- The part the finger presses on an outdoor switch: lower end for on, upper end for off, 16° in all.
- Datum: the swing axis, in the "on" position. "Out" is square to the deck, which leans back 28° from vertical; "down" is along it.
- Well in the cover: floor 1 mm behind the axis, 22.6 wide, from 18.1 below to 19.6 above. The deck's surface lies 4 out.
- A horizontal shelf at each side of the well, 0.7 under the axis, can take load.
- Between the shelves a tower with rounded sides surrounds the toggle, centred on the axis: 17.4 wide, 14.6 high, its upright front 6 before the axis, measured level. The rocker must swing clear of it.
- Inner toggle: a peg 5.2 wide and 4.2 thick points straight out. Its end is 10.35 out and 4.5 down. Notches 0.5 deep in its 5.2-apart sides start 4.4 behind the end, 3 wide, centred 0.7 further down.
- It must push on from outside, with no tools.
- Finger up to 30 N, knocks of 100 N at either end. Sun and rain.
- 100,000 a year.

The toggle turns the switch, but a 100 N knock should not go through its peg. So the rocker is a hollow shell whose skirt lands on the well's floor. The skirt's edge slants by about 5 mm over the 35 mm length: its lower end lands when on, its upper end when off.

It is moulded in V-0 polycarbonate, 1.7 mm thick and 22 mm wide, with a polished crown and grip ribs 0.6 high.

Two ribbed jaws hug the peg's 4.2 mm thickness and turn it. Two claws snap into the notches. Each is 1.1 thick and bends by 0.25 over 4.4 mm, a strain of 1.5 × 1.1 × 0.25 / 4.4² = 2.1%. Barbs this low strip from the core pin, but they hold only by friction.

The jaws grip just 2.7 mm of peg, so two round toes of R0.7, centred on the axis, bear on the shelves and take the load when switching off.

The model, in CadQuery:

```python
"""Rocker, in the "on" position. The origin lies on the deck's surface, 4 out from the swing axis; +Z is out, +Y up along the deck."""

from math import atan, cos, radians, sin, tan
import cadquery as cq

PLAY = 0.2
DRAFT = 1
RIB_DRAFT = 0.5
DECK_TILT = 28
WELL_DEEP = 5
PIVOT_DEEP = 4
ROCKER_W, ROCKER_L, ROCKER_R, ROCKER_WALL = 22, 35, 2.5, 1.7
CROWN, CROWN_R, GRIP_W, GRIP_H = 8.4, 75, 16.5, 0.6
ARROW_HALF, ARROW_TIP, ARROW_BASE, GRIP_PITCH, GRIP_BOW, GRIP_T = 7.8, 15.3, 11.2, 5.5, 1.2, 1.8
SWING = 16
SKIRT_RISE = (ROCKER_L / 2 * sin(radians(SWING)) + PIVOT_DEEP - WELL_DEEP) / cos(radians(SWING)) + WELL_DEEP - PIVOT_DEEP
SKIRT = cq.Plane((0, -ROCKER_L / 2, -WELL_DEEP), (1, 0, 0), (0, -SKIRT_RISE, ROCKER_L))  # each end stops on the well's floor
STEM_W, STEM_T, STEM_L, PEG_L, PEG_IN, PEG_EDGE = 5.2, 4.2, 7.6, 4.2, 2.7, 0.3
CRANK = radians(DECK_TILT + SWING / 2)
PEG_SEAT = (0, -STEM_L * sin(CRANK), STEM_L * cos(CRANK) + PEG_L - PIVOT_DEEP)  # the stem's end stands square to the rocker
JAW_W, JAW_T, JAW_RIB = 3.2, 1.2, 1.1  # the rocker's two ribbed jaws hug the peg and turn it
CLAW_W, CLAW_T, CLAW_L, CLAW_AT = 2.6, 1.1, 5.5, -0.7  # its two claws snap into notches in the peg's sides
BARB, BARB_AT, BARB_LEAD, BARB_BACK = 0.25, 4.4, 0.6, 0.1  # the barbs strip from the core pin, and lock on the peg by friction
TOE_R = 0.7
TOE_LEANS = (15, -45)


def rocker_form(wall=0, lift=0):
    outline = cq.Sketch().rect(ROCKER_W - 2 * wall, ROCKER_L - 2 * wall).vertices().fillet(ROCKER_R - wall)
    crown = (
        cq.Workplane("YZ", origin=(0, 0, CROWN - CROWN_R))
        .circle(CROWN_R - wall + lift)
        .extrude(ROCKER_W, both=True)
    )
    return (
        cq.Workplane("XY", origin=(0, 0, -WELL_DEEP - 1))
        .placeSketch(outline)
        .extrude(18, taper=DRAFT)
        .intersect(crown)
    )


def peg_clip():
    """The rocker's claws and jaws, from the seat of the peg's end."""
    side, flank, root = STEM_W / 2, STEM_T / 2 + JAW_T, ROCKER_WALL / 2
    claw_h = CLAW_L + root
    spread = 2 * claw_h * tan(radians(RIB_DRAFT))
    claws = (
        cq.Workplane("XY", origin=(0, CLAW_AT, -CLAW_L))
        .rect(STEM_W + 2 * CLAW_T, CLAW_W)
        .workplane(offset=claw_h)
        .rect(STEM_W + 2 * CLAW_T + spread, CLAW_W + spread)
        .loft(combine=True)
    )
    jaws = cq.Workplane("XY", origin=(0, 0, -PEG_IN)).box(JAW_W, 2 * flank, PEG_IN + root, centered=(True, True, False))
    ribs = (
        cq.Workplane("YZ", origin=(JAW_W / 2, 0, 0))
        .moveTo(flank, -PEG_IN)
        .lineTo(flank + PEG_IN + root, root)
        .lineTo(-flank - PEG_IN - root, root)
        .lineTo(-flank, -PEG_IN)
        .close()
        .extrude(-JAW_RIB)
        .mirror("YZ", union=True)
    )
    room = (
        cq.Workplane("XZ")
        .moveTo(0, 0)
        .lineTo(0, -CLAW_L)
        .lineTo(side, -CLAW_L)
        .lineTo(side - BARB, BARB_LEAD - CLAW_L)
        .lineTo(side - BARB, -BARB_AT - BARB_BACK)
        .lineTo(side, -BARB_AT)
        .lineTo(side, -PEG_EDGE)
        .tangentArcPoint((-PEG_EDGE, PEG_EDGE))
        .close()
        .extrude(STEM_T / 2, both=True)
        .mirror("YZ", union=True)
    )
    return claws.union(jaws).union(ribs).cut(room)


half = GRIP_W / 2
lean = 2 * atan(GRIP_BOW / half)  # of the bowed grips' ends
dx, dy = GRIP_T / 2 * sin(lean), GRIP_T / 2 * cos(lean)
arrow = (
    cq.Workplane("XY", origin=(0, 0, 4))
    .moveTo(-ARROW_HALF, -ARROW_BASE)
    .lineTo(0, -ARROW_TIP)
    .lineTo(ARROW_HALF, -ARROW_BASE)
    .threePointArc((0, -ARROW_BASE - GRIP_BOW), (-ARROW_HALF, -ARROW_BASE))
    .close()
    .offset2D(GRIP_H)
    .extrude(CROWN)
)
bowed = (
    cq.Workplane("XY", origin=(0, 0, 4))
    .moveTo(-half - dx, -GRIP_PITCH - dy)
    .threePointArc((0, -GRIP_PITCH - GRIP_BOW - GRIP_T / 2), (half + dx, -GRIP_PITCH - dy))
    .threePointArc((half + dy, -GRIP_PITCH + dx), (half - dx, -GRIP_PITCH + dy))
    .threePointArc((0, -GRIP_PITCH - GRIP_BOW + GRIP_T / 2), (-half + dx, -GRIP_PITCH + dy))
    .threePointArc((-half - dy, -GRIP_PITCH + dx), (-half - dx, -GRIP_PITCH - dy))
    .close()
    .extrude(CROWN)
)
straight = cq.Workplane("XY", origin=(0, 0, 4)).slot2D(GRIP_W + GRIP_T, GRIP_T).extrude(CROWN)
grips = arrow.union(bowed).mirror("XZ", union=True).union(straight).intersect(rocker_form(lift=GRIP_H))

toe_tips = [(-PIVOT_DEEP * sin(radians(a)), PIVOT_DEEP * cos(radians(a))) for a in TOE_LEANS[::-1]]
toes = (
    cq.Workplane("YZ", origin=(ROCKER_W / 2 - PLAY, 0, -PIVOT_DEEP))
    .polyline([(0, 0), *toe_tips])
    .close()
    .offset2D(TOE_R)
    .extrude(PLAY - ROCKER_WALL)
    .mirror("YZ", union=True)
)

below_skirt = cq.Workplane(SKIRT).rect(2 * ROCKER_W, 3 * ROCKER_L).extrude(-ROCKER_L)

result = (
    rocker_form()
    .faces(">Z")
    .edges()
    .fillet(0.7)
    .union(grips)
    .cut(rocker_form(ROCKER_WALL))
    .union(peg_clip().translate(PEG_SEAT))
    .cut(below_skirt)
    .union(toes)
)
```
